Hold a 27 kg lead-acid battery down in a mobile machine that crosses bumps and travels on trucks.

- The battery's top is 330 mm long and 173 wide. Origin: its centre.
- Two upright M8 rods stand on the short centre line, 103 mm to either side of the origin. Nuts on them pull the part down.
- Vent caps 6 mm high leave a free strip across the top, from 27 mm on one side of that line to 27 mm on the other. A fuse block and live posts lie beyond.
- Allow for 3 g upward, or 0.8 kN.
- The roof is 37 mm above the battery.
- The space is sheltered but damp.
- One person must be able to take it off to change the battery.
- 300 a year.

A flat strap across the free strip is enough: 5 mm S355, laser-cut, tumbled and zinc plated, with no folds.

It is 40 wide, which leaves about 7 mm to the vent caps on either side. It is 226 long, 10 beyond each rod, with 9 mm holes 206 apart and rounded corners.

In use, the battery's stiff lid bears near its edges, 16.5 mm from the rods. Half of 0.8 kN there gives 6.6 N m, or 40 MPa. If the whole load came at the middle instead, it would be 0.8 kN × 206 / 4 = 41 N m. The section's modulus is 40 × 5² / 6 = 167 mm³, so that is about 247 MPa, still below the steel's 355.

Two nuts free it, and it lifts off the rods. It is the same either way up and either way round.

CAD program (CadQuery, mm):

```python
"""Clamp bar."""

import cadquery as cq

SIDES = (-1, 1)  # the bar's two ends, along y
PLATE = 5
BATTERY_Y = 798
ROD_Y = (BATTERY_Y - 103, BATTERY_Y + 103)
BAR_W, BAR_END = 40, 10
CLEAR = {3: 3.4, 4: 4.5, 5: 5.5, 6: 6.6, 8: 9, 10: 11, 12: 13.5, 14: 15.5}

span = ROD_Y[1] - ROD_Y[0]
result = (
    cq.Workplane("XY")
    .box(BAR_W, span + 2 * BAR_END, PLATE, centered=(True, True, False))
    .edges("|Z")
    .fillet(5)
    .faces(">Z")
    .workplane(origin=(0, 0, PLATE))
    .pushPoints([(0, s * span / 2) for s in SIDES])
    .hole(CLEAR[8])
)
```
